- Closes one end of a lift-out battery, joins its floor to its lid, and guides it into the robot.
- Datum: outer face y = 0, y inward; x from the battery's middle; z from the floor's top.
- Floor and lid: 50 mm wide, corners R4, 98.5 apart. Both are held at x ±21, y 5, with clearance holes for M4.
- Guide in the robot: an upright rib, 15.4 wide, that reaches to y 3.2.
- Circuit board: 1.6 thick, upright on x 0. Its end is at y 7.1 and must be held sideways.
- Cell holders come as near as y 11.1 and their cells reach x 20.4; a second board ends at y 12.5.
- Under the lid: its liner reaches x 22.85 and y 9.65, and the heads of a handle's screws reach x 22.85.
- Load: 30 N when the battery is pulled out by one handle.
- Handled daily, indoors.
- 40 a year.

This end is a column, a slide and a board holder in one. All of that fits one constant section, 50 × 21.5 mm. A die would suit it, but not for 40 a year, so it is milled from 6061.

Outside, a groove 16 mm wide and 3.5 mm deep runs on the rib with 0.3 mm of play on each face. A narrower flute lies in its floor. Inside, a channel 46 mm wide leaves side walls of 2 mm and a floor 9.5 mm from the outer face, which clears the cell holders by 1.6 mm. The liner and the screw heads under the lid have only 0.15 mm of room in it. A slot of 1.9 mm holds 2.4 mm of the board's end. Two pockets beside it go on to 6 mm. The thinnest web, between flute and pocket, is 1.25 mm.

Each end face has two M4 threads, 10 mm deep. They sit where the section is solid, with at least 2 mm of metal round them. The outer corners are rounded to 4 mm, to match floor and lid.

The battery's sides are open, and hands meet the long edges at the groove's mouth and at the tips of the side walls daily. Left sharp from the mill, they could cut, so each has a chamfer of 0.5 mm. The tips keep 1 mm of flat, and the groove's sides still face the rib over 2.7 mm of its depth.

CAD program (CadQuery, mm):

```python
"""Pack end. A channel with the guide's groove outside and the board's slot inside; y = 0 is the outer face and inward is -y."""

import cadquery as cq

PACK_W = 50
PACK_L = 199
PACK_CORNER = 4
END_H = 98.5
END_DEEP = 21.5
GROOVE_W, GROOVE_DEEP, FLUTE_W, FLUTE_DEEP = 16, 3.5, 4.5, 5
CHANNEL_W, CHANNEL_FLOOR, POCKET_X, POCKET_FLOOR, BOARD_SLOT, BOARD_SLOT_FLOOR = 46, 9.5, (3, 17), 6, 1.9, 6.8
LID_SCREW, LID_THREAD, LID_DRILL = (21, 94.5), 10, 13
EDGE_BREAK = 0.5  # on the long edges that hands meet
SIDES = (1, -1)

end = (
    cq.Workplane("XY", origin=(0, -END_DEEP, 0))
    .box(PACK_W, END_DEEP, END_H, centered=(True, False, False))
    .edges("|Z and >Y")
    .fillet(PACK_CORNER)
)

outside = cq.Workplane("XY")
end = end.cut(outside.rect(GROOVE_W, 2 * GROOVE_DEEP).extrude(END_H))
end = end.cut(outside.rect(FLUTE_W, 2 * FLUTE_DEEP).extrude(END_H))

inside = cq.Workplane("XY", origin=(0, -END_DEEP, 0))
end = end.cut(inside.rect(CHANNEL_W, 2 * (END_DEEP - CHANNEL_FLOOR)).extrude(END_H))
end = end.cut(inside.rect(BOARD_SLOT, 2 * (END_DEEP - BOARD_SLOT_FLOOR)).extrude(END_H))
end = end.cut(
    inside.pushPoints([(s * sum(POCKET_X) / 2, 0) for s in SIDES])
    .rect(POCKET_X[1] - POCKET_X[0], 2 * (END_DEEP - POCKET_FLOOR))
    .extrude(END_H)
)


def is_tip_or_mouth(edge):
    """Of the side walls and of the groove."""
    c = edge.Center()
    return c.y < -END_DEEP + 0.01 or (c.y > -0.01 and abs(c.x) < GROOVE_W / 2 + 0.01)


end = end.edges("|Z").filter(is_tip_or_mouth).chamfer(EDGE_BREAK)

screws = [(s * LID_SCREW[0], LID_SCREW[1] - PACK_L / 2) for s in SIDES]
for z, way in ((0, 1), (END_H, -1)):
    face = cq.Workplane("XY", origin=(0, 0, z))
    end = end.cut(face.pushPoints(screws).circle(4 / 2).extrude(way * LID_THREAD))  # M4
    end = end.cut(face.pushPoints(screws).circle(3.3 / 2).extrude(way * LID_DRILL))

result = end
```
